- Leads rollers round the end of a slide's carriage and through half of its return bore.
- Rollers: 2.5 mm across, 2.4 mm long, edges R0.4. Each lies across the next, at 45 degrees to the vertical, and must stay so.
- Datum: the return bore's centre at the carriage's end face. The bore is 5.1 mm wide and 43 mm long; an equal guide enters from the other end.
- The loaded row runs parallel, 6 mm to one side at the same height.
- The end cap has a half-round upright pocket, radius 2.35 mm and 5.1 mm high, centred 3 mm towards that row. The cap forms the outer wall of the turn.
- Light sliding load, greased.
- Four per slide, 4,000 a year.

In a round tube the rollers could twist out of order. The way is therefore a square stood on its corner, 2.9 mm at the mouths, in which a 2.5 x 2.4 mm roller can't turn over.

The tube has to stay at the right angle in a round bore. I mould it in one piece with a half spool of 2.3 mm radius, and the spool's fit in the cap's pocket clocks the tube. The spool's groove is the inner wall of the turn, whose centre line has a radius of 3 mm.

The tube is 5.0 mm outside and 21.45 mm long, so two meet in the middle with 0.1 mm to spare. At the corners of the square its wall is still 0.65 mm.

Acetal slides well against steel. Pins from both mould halves form the way and need draft, so it narrows by 0.5 degrees a side to a waist of 2.7 mm.

The part in CadQuery (millimetres):

```python
"""Return guide. Half a spool, whose groove is the inner wall of the turnaround, on a tube that lines half of the return bore. The spool's seat in the cap clocks the tube.

The origin lies on the spool's axis, at the carriage's end face; the return bore's centre is at y = -3, and the tube runs towards -x."""

import math

import cadquery as cq

EDGE_BREAK = 0.2
CONTACT_ANGLE = 45
PASSAGE, PASSAGE_R = 2.9, 0.5  # square way through turnarounds and return tubes, which keeps the rollers crossed
TURN_R = 3
RETURN_D = 5.1
BLOCK_L = 43
GUIDE_R, GUIDE_L, GUIDE_PLAY = 2.3, 5, 0.05  # return guide, and its play all round in cap and block
TUBE_D, TUBE_L = RETURN_D - 2 * GUIDE_PLAY, BLOCK_L / 2 - GUIDE_PLAY  # two guides line each return bore
TUBE_DRAFT = 0.5  # of the way through each tube, from both mouths to a waist of 2.7
FORE = (1, 0, 0)
AFT = (-1, 0, 0)
FAR = (0, 1, 0)


def diamond(width, corner):
    """A square that stands on its corner, as the crossed rollers fill it."""
    return cq.Sketch().rect(width, width, angle=CONTACT_ANGLE).vertices().fillet(corner)


way = diamond(PASSAGE, PASSAGE_R)
inset = TUBE_L / 2 * math.tan(math.radians(TUBE_DRAFT))
waist = diamond(PASSAGE - 2 * inset, PASSAGE_R - inset)

groove = (
    cq.Workplane("XZ")
    .placeSketch(way.moved(cq.Location((TURN_R, 0, 0))))
    .revolve(360, (0, 0, 0), (0, 1, 0))
)
tube = (
    cq.Workplane("YZ", origin=(0, -TURN_R, 0))
    .circle(TUBE_D / 2)
    .extrude(-TUBE_L)
    .faces("<X")
    .edges()
    .chamfer(EDGE_BREAK)
)
guide = (
    cq.Workplane("XY")
    .circle(GUIDE_R)
    .extrude(GUIDE_L / 2, both=True)
    .cut(groove)
    .intersect(cq.Workplane("YZ").rect(2 * GUIDE_L, 2 * GUIDE_L).extrude(GUIDE_L))
    .union(tube)
)
for x, inward in ((0, AFT), (-TUBE_L, FORE)):
    guide = guide.cut(
        cq.Workplane(cq.Plane(origin=(x, -TURN_R, 0), xDir=FAR, normal=inward))
        .placeSketch(way, waist.moved(cq.Location((0, 0, TUBE_L / 2))))
        .loft()
    )

result = guide
```
